Ten balls in a greased bearing must be kept evenly spaced, or they bunch and the inner ring can drop out. This part spaces them. Datum: shaft axis and ball plane.

- Balls: 12.7 mm, on a 70 mm circle, 36 degrees apart. They are already between the rings when this part goes on from the back.
- The outer ring's bore is 78 mm, the inner ring's land 63 mm. Touch neither.
- Behind the balls, a seal's rubber starts 8.7 mm from the plane; its lip comes to 7.6 mm at 32.5 mm radius.
- Grease enters in front of the balls, so leave that side open.
- It goes round at up to 940 r/min, at -20 to 100 °C.
- The shop's press can't squeeze a ring blank inward, and 60,000 are needed a year.

Two riveted steel halves would need the very squeeze that the press can't do. I mould one snap-on ring in PA6-GF30.

The ring lies behind the balls and is 2.5 mm thick. It runs from 65.8 to 76.2 mm in diameter, 1.4 mm clear of the inner ring and 0.9 mm of the outer, so it rides on the balls alone. Two claws at each ball form a 13 mm spherical pocket and hook 0.3 mm over the ball, under a 25 degree lead-in. I estimate 1.1% of strain as they snap on; that is to be tested.

Each pocket has its floor on the outer half and its hooks on the inner half. Nothing is undercut, and the mould needs no slide.

The hooks let the cage float 0.45 mm backward. Its back, at 7.7 mm, then still clears the rubber by 0.55 mm, and a 1.2 mm chamfer at the bore keeps it off the lip.

CAD program (FreeCAD, mm):

```python
"""Cage. A ring with a spherical pocket and two springy claws for each ball. It rides on the balls, clear of both bearing rings."""

import math
import FreeCAD as App
import Part
from FreeCAD import Vector

LEAST_DRAFT = 1
BALLS, BALL_D, PITCH_D = 10, 12.7, 70
CAGE_D, CAGE_BORE, CAGE_T, CAGE_CHAMFER = 76.2, 65.8, 2.5, 1.2  # the ring behind the balls
POCKET_R, POCKET_FLOOR, POCKET_DRAFT = 6.5, 1.2, 3
CAGE_BACK = -POCKET_R - POCKET_FLOOR
CLAW_R, CLAW_H, CLAW_ROOT = 7.9, 8.2, 1  # a pair of claws stands on the ring at each ball
CLAW_CATCH, CLAW_LEAD = 0.3, 25  # each hooks this far over its ball, under a lead-in
HOOK_R = BALL_D / 2 - CLAW_CATCH
HOOK_Z = math.sqrt(POCKET_R**2 - HOOK_R**2)
BALL_PLACES = [
    App.Placement(Vector(0, 0, 0), App.Rotation(Vector(0, 0, 1), -90 + i * 360 / BALLS))
    * App.Placement(Vector(PITCH_D / 2, 0, 0), App.Rotation())
    for i in range(BALLS)
]


def at_balls(shape):
    return [shape.transformed(place.toMatrix()) for place in BALL_PLACES]


def make_half_pocket(turn):
    """Turn 0: the outer half of a pocket, open to the front over its floor. Turn 180: the inner half, open to the back under its hooks."""
    draft = math.radians(POCKET_DRAFT)
    bottom = Vector(0, 0, -POCKET_R)
    middle = Vector(-POCKET_R * math.sin(math.pi / 4), 0, -POCKET_R * math.cos(math.pi / 4))
    brim = Vector(-POCKET_R * math.cos(draft), 0, -POCKET_R * math.sin(draft))
    top = brim + Vector(-BALL_D * math.sin(draft), 0, BALL_D * math.cos(draft))
    cup = Part.Arc(bottom, middle, brim).toShape()
    walls = Part.makePolygon([brim, top, Vector(0, 0, BALL_D), bottom])
    profile = Part.Face(Part.Wire([cup] + walls.Edges))
    pocket = profile.revolve(Vector(0, 0, 0), Vector(0, 0, 1), 360)

    size = 4 * BALL_D
    half = Part.makeBox(size, size, size, Vector(0, -size / 2, -size / 2))
    half.rotate(Vector(0, 0, 0), Vector(0, 1, 0), -POCKET_DRAFT)
    return pocket.common(half).rotated(Vector(0, 0, 0), Vector(0, 1, 0), turn)


cage = Part.makeCylinder(PITCH_D, CAGE_T, Vector(0, 0, CAGE_BACK))

# claws
claw = Part.makeCone(
    CLAW_R,
    CLAW_R - CLAW_H * math.tan(math.radians(POCKET_DRAFT)),
    CLAW_H,
    Vector(0, 0, CAGE_BACK + CAGE_T),
)
cage = cage.multiFuse(at_balls(claw)).removeSplitter()
roots = [e for e in cage.Edges if isinstance(e.Curve, Part.Circle) and abs(e.Curve.Radius - CLAW_R) < 1e-4]
cage = cage.makeFillet(CLAW_ROOT, roots)

# rim and bore; the chamfer clears the seal's lip
rim_r, bore_r = CAGE_D / 2, CAGE_BORE / 2
chamfer_z = CAGE_BACK + CAGE_CHAMFER
inset = BALL_D * math.tan(math.radians(LEAST_DRAFT))
profile = Part.Face(Part.makePolygon([
    Vector(bore_r + CAGE_CHAMFER, 0, CAGE_BACK),
    Vector(rim_r - CAGE_CHAMFER * math.tan(math.radians(POCKET_DRAFT)), 0, CAGE_BACK),
    Vector(rim_r, 0, chamfer_z),
    Vector(rim_r - inset, 0, chamfer_z + BALL_D),
    Vector(bore_r + inset, 0, chamfer_z + BALL_D),
    Vector(bore_r, 0, chamfer_z),
    Vector(bore_r + CAGE_CHAMFER, 0, CAGE_BACK),
]))
cage = cage.common(profile.revolve(Vector(0, 0, 0), Vector(0, 0, 1), 360))

# pockets, and the hooks' lead-ins
for turn in (0, 180):
    cage = cage.cut(at_balls(make_half_pocket(turn)))
lead_in = Part.makeCone(
    HOOK_R,
    HOOK_R + CAGE_T * math.tan(math.radians(CLAW_LEAD)),
    CAGE_T,
    Vector(0, 0, HOOK_Z),
)
cage = cage.cut(at_balls(lead_in))

result = cage.removeSplitter()
Part.show(result)
```
